This cover keeps a foam block on the deck of an underwater vehicle and shields it from knocks. It sits on the left rear quarter and, turned half round, on the right front: 4,800 a year. The datum is a vertical thruster's axis at the deck's top face, x outboard, y toward the vehicle's near end. The deck ends at y = 195 and the side plate stands at x = 50. The thruster's duct, with its screw heads, is 90 mm across. A housing of 54 mm radius lies along y, its axis at x = -100 and 23 mm up. Nothing may stand more than 77 mm above the deck. The 12 mm deck has 3.4 mm holes at (-40.2, 55), (-40.2, 163), (44.7, 52) and (44.7, 172). At least 0.7 litre of foam must fit, and it pushes up with about 5 N. The space floods, and no air may stay trapped.

Nearly 5,000 a year of a curved shell justify an injection mould, and polycarbonate takes knocks. The wall is 2.2 mm.

The rim follows the room available: 94.5 mm wide, ending at y = 195, with a 46.5 mm radius scoop round the duct. All sides lean inward as they rise, at least 3° even in the scoop, so the shell comes straight off its core. The top is flat, 74 mm up.

Air gathers under that flat, so six slots of 15.5 x 1.8 mm and a 1.5 mm hole go there. They also let air in when the vehicle is lifted out, so that the shell can drain.

Four bosses stand over the deck's holes and run into the side walls, which stiffen them. Each has a 2.3 mm pilot, 9 mm deep, for a tapping screw from below, so no screw shows on top.

The part in build123d (millimetres):

```python
"""Fairing B. Left rear and right front.

The origin lies on the deck's top face, 100 mm inboard of the thruster's axis. The sizes below have +x outboard;
the last step mirrors the piece, so that outboard is -x in the result.
"""

import functools
import math
from build123d import *

FAIRING_X, FAIRING_END, SCOOP_R = (55, 149.5), 195, 46.5  # at the rim
FAIRING_RADII = 23, 19, 9, 6  # inner and outer corner, outer and inner horn
CROWN_X, CROWN_END, CROWN_SCOOP, CROWN_RADII = (84, 128.5), 167, 58, (9, 8, 7, 7)  # the flat top
FAIRING_ROWS = (0, 0), (42, 0.2), (51, 0.265), (59, 0.37), (66, 0.53), (71, 0.74), (74, 1)  # height, share of the way from rim to crown
FAIRING_H = FAIRING_ROWS[-1][0]
FAIRING_WALL = 2.2
VENTS_AT, VENT_GROUPS, VENT_PITCH, VENT = (104, 69.5), 24, 3.8, (15.5, 1.8)
BLEED_HOLE = 1.5
BOSS_IN, BOSS_R, BOSS_HOLE, BOSS_DEEP = 4.8, 2.8, 2.3, 9
FAIRING_BOSSES = [(FAIRING_X[0] + BOSS_IN, y) for y in (55, 163)] + [(FAIRING_X[1] - BOSS_IN, y) for y in (52, 172)]
LIFT_X = 100
STAND = Align.CENTER, Align.CENTER, Align.MIN


def float_plan(inner, outer, end, scoop, radii):
    """Plan of the cover at one height: a rounded box, scooped out round the vertical thruster."""
    a, b, c, d = radii
    hub = Vector(LIFT_X, 0)
    horn = lambda x, r: Vector(x, math.sqrt((scoop + r) ** 2 - (x - LIFT_X) ** 2))
    outer_horn, inner_horn = horn(outer - c, c), horn(inner + d, d)
    touch = lambda centre: hub + (centre - hub).normalized() * scoop
    with BuildLine() as line:
        Line((inner, inner_horn.Y), (inner, end - a))
        RadiusArc((inner, end - a), (inner + a, end), a)
        Line((inner + a, end), (outer - b, end))
        RadiusArc((outer - b, end), (outer, end - b), b)
        Line((outer, end - b), (outer, outer_horn.Y))
        RadiusArc((outer, outer_horn.Y), touch(outer_horn), c)
        RadiusArc(touch(outer_horn), touch(inner_horn), -scoop)
        RadiusArc(touch(inner_horn), (inner, inner_horn.Y), d)
    return Wire(line.edges())


@functools.cache
def fairing_body(wall=0.0):
    """The fairing's outside, or what lies a wall inside it."""
    reach = (FAIRING_END - CROWN_END + FAIRING_X[1] - CROWN_X[1]) / 2
    wires = []
    for k, (z, share) in enumerate(FAIRING_ROWS):
        (z0, s0), (z1, s1) = FAIRING_ROWS[max(k - 1, 0)], FAIRING_ROWS[min(k + 1, len(FAIRING_ROWS) - 1)]
        lean = math.pi / 2 if share == 1 else math.atan2((s1 - s0) * reach, z1 - z0)
        inset, drop = wall * math.cos(lean), wall * math.sin(lean) * (k > 0)
        mix = lambda rim, crown: rim + (crown - rim) * share
        plan = float_plan(mix(FAIRING_X[0], CROWN_X[0]) + inset, mix(FAIRING_X[1], CROWN_X[1]) - inset, mix(FAIRING_END, CROWN_END) - inset,
                          mix(SCOOP_R, CROWN_SCOOP) + max(inset, wall * 0.4), [mix(a, b) - inset for a, b in zip(FAIRING_RADII, CROWN_RADII)])
        wires.append(Pos(Z=z - drop) * plan)
    return Solid.make_loft(wires[:2], ruled=True) + Solid.make_loft(wires[1:])


def fairing_bosses(r):
    with BuildPart() as bosses:
        with BuildSketch():
            for x, y in FAIRING_BOSSES:
                SlotCenterPoint((x + math.copysign(BOSS_IN, x - LIFT_X), y), (x, y), 2 * r)
        extrude(amount=FAIRING_H, taper=-0.7)
    return bosses.part


def boss_pin():
    with BuildPart() as pin:
        Cone(BOSS_HOLE / 2, BOSS_HOLE / 2 - 0.1, BOSS_DEEP, align=STAND)
    return pin.part


def fairing_vents():
    with BuildSketch() as sketch:
        with Locations(VENTS_AT):
            Circle(BLEED_HOLE / 2)
            with GridLocations(VENT_GROUPS, 0, 2, 1), GridLocations(VENT_PITCH, 0, 3, 1):
                SlotOverall(*VENT, rotation=90)
    return sketch.sketch


@functools.cache
def make_fairing_a():
    """Right rear and left front."""
    with BuildPart() as fairing:
        add(fairing_body())
        with BuildPart(mode=Mode.SUBTRACT):
            add(fairing_body(FAIRING_WALL))
            add(fairing_bosses(BOSS_R), mode=Mode.SUBTRACT)
        with Locations(*FAIRING_BOSSES):
            add(boss_pin(), mode=Mode.SUBTRACT)
        extrude(Pos(Z=FAIRING_H - FAIRING_WALL) * fairing_vents(), FAIRING_WALL + 1, dir=(0, 0, 1), taper=-1, mode=Mode.SUBTRACT)
    return fairing.part


piece = make_fairing_a()
about = Plane.YZ

with BuildPart() as other:
    add(piece)
    mirror(about=about, mode=Mode.REPLACE)

result = other.part
```
